Each driven finger of a hand prosthesis stands on a short piece that ties its first hinge to the knuckle bar. Design that piece; one shape serves four fingers, so 80 a year.

Measure from the hinge's axle toward the wrist, and thickness from the palm side, where both neighbours' faces are flush.
- The hinge has a socket, open to the palm side, 6.56 mm wide and 3.2 mm deep. It begins 3.5 mm from the axle, with 1.05 mm corners, and ends at 11 mm. Two 1.5 mm cross pins pass through it at 5.2 and 7.8 mm, 1.6 mm above the palm face.
- The knuckle bar has a seat 6.56 mm wide that ends square at 16.9 mm, with 1.05 mm corners; the two outer fingers' seats are open on one side. Its floor is on the palm side and has a 3.1 mm hole at 14 mm.

The hinge bends the piece away from the seat's floor with up to 0.9 Nm, and pulls the same way with 28 N at the axle. Sweat, -5 to 40 °C.

With one hole in the seat, a single M3 screw from the palm side must hold the finger. The load tips the piece about its square end, 2.9 mm from the screw, so the screw sees (900 + 28 × 16.9) / 2.9 = 470 N, or 94 MPa in its core. The thread has to be in this piece, and I make it 4 mm thick there.

In the hinge's socket only 3.2 mm fits. A step at 11.1 mm, just clear of the hinge's end, takes off 0.8 mm on the back. Across the screw's hole the section modulus is 9.3 mm³, so 1.3 Nm there gives 140 MPa. That suits 7075, milled and anodised with the thread masked.

The piece is 6.5 mm wide, with 0.03 mm of play at each side wall, and its square end stands on the end of the seat. So it can't turn about its screw, even where the seat is open on one side. Its seat end has 1.1 mm corners, to clear the seat's own, and its socket end 1.5 mm.

The model, in FreeCAD:

```python
"""Finger root. 4 thick round its screw, and 3.2 in the hinge's socket.
z runs from the hinge's axle toward the wrist, and y toward the finger's back; the palm face is at y = -2."""

import FreeCAD as App
import Part
from FreeCAD import Vector

BAR_W, BAR_T, BAR_CORNER = 6.5, 3.2, 1.5
HINGE_T = 4
HALF_L = 11
BAR_Y = (BAR_T - HINGE_T) / 2  # the middle of the thin end, which lies flush with the hinge's palm side
SOCKET_FROM = 3.5
PIN_D = 1.5
PIN_Z = 7.8
BAR_PIN_Z = 5.2  # this pin holds the thin end down, 5.8 from the socket's mouth
ROOT_L = 14
ROOT_TAIL = 2.9
ROOT_CORNER = 1.1


def slab(x, y, z):
    return Part.makeBox(x[1] - x[0], y[1] - y[0], z[1] - z[0], Vector(x[0], y[0], z[0]))


SOCKET_PINS = (BAR_PIN_Z, PIN_Z)


def pin_holes(*heights):
    return [Part.makeCylinder(PIN_D / 2, 2 * BAR_W, Vector(-BAR_W, BAR_Y, z), Vector(1, 0, 0)) for z in heights]


ROOT_STEP = HALF_L + 0.1
ROOT_END = ROOT_L + ROOT_TAIL

root = slab((-BAR_W / 2, BAR_W / 2), (-HINGE_T / 2, HINGE_T / 2), (SOCKET_FROM, ROOT_END))
for end, radius in ((SOCKET_FROM, BAR_CORNER), (ROOT_END, ROOT_CORNER)):
    # the two edges along y at this end
    corners = [e for e in root.Edges
               if abs(e.CenterOfMass.z - end) < 0.01 and abs(e.CenterOfMass.y) < 0.01]
    root = root.makeFillet(radius, corners)

root = root.cut(slab((-BAR_W, BAR_W), (BAR_Y + BAR_T / 2, HINGE_T), (0, ROOT_STEP)))
root = root.cut(Part.makeCylinder(3 / 2, 2 * HINGE_T, Vector(0, -HINGE_T, ROOT_L), Vector(0, 1, 0)))
for hole in pin_holes(*SOCKET_PINS):
    root = root.cut(hole)

result = root
Part.show(result)
```
